- Covers the beam's exit on an X-ray head that moves under a patient table, and passes a touch on to a safety contact.
- Datum: the top of a soft foam ring, 356 x 332 mm outside and 322 x 298 mm inside, with corner radii of 82 and 65 mm. The cap stands on this ring and is bonded to it.
- The beam comes from a point 310 mm below the datum, on the ring's axis, through a 170 mm hole 10 mm below the datum.
- It may absorb no more than 1.2 mm of aluminium would, evenly over the beam.
- A thin proximity foil lines its inside.
- The contact under the foam opens at 20 N, so the cap must pass on a push at any point.
- Wiped with disinfectant; 300 a year.

Whatever lies in the beam must be thin, even and free of pigment-heavy paint. The cap is formed from 3 mm unfilled polycarbonate, coloured in the sheet and left unpainted. Its absorption is estimated at 0.9 mm of aluminium, to be measured.

At 300 a year a vacuum-forming tool is enough. The walls lean in by 14°, which frees the cap from the tool, and the upper edge has a 30 mm radius for whatever it bumps.

The rim measures about 349 x 325 mm, so its wall stands on the foam ring all the way round and presses it wherever the cap is pushed. The cap is 40 mm high. There the beam is 170 × 350/300 = 198 mm across and passes through the flat top, clear of the rounded edge where the sheet thins.

The part in CadQuery (millimetres):

```python
"""Tube cap. The beam's window: unfilled polycarbonate, unpainted, equal to 0.9 mm of aluminium. The foam ring's top lies at z = -410."""

import cadquery as cq

SKIN = 3
BELL_TOP = -420
RIM = 10


def shell(body, keep, wall=SKIN):
    """Starts a formed cover: the skin of an outer body, trimmed to a box."""
    return body().intersect(keep).cut(body(wall))


def cap_body(inset=0):
    outline = (
        cq.Sketch()
        .rect(352 - 2 * inset, 328 - 2 * inset)
        .vertices()
        .fillet(78 - inset)
        .reset()
    )
    return (
        cq.Workplane("XY", origin=(0, 0, BELL_TOP + RIM - 6))
        .placeSketch(outline)
        .extrude(46 - inset, taper=14)
        .faces(">Z")
        .edges()
        .fillet(30 - inset)
    )


keep = cq.Workplane("XY", origin=(0, 0, BELL_TOP + RIM)).box(
    600, 600, -(BELL_TOP + RIM), centered=(True, True, False)
)

result = shell(cap_body, keep)
```
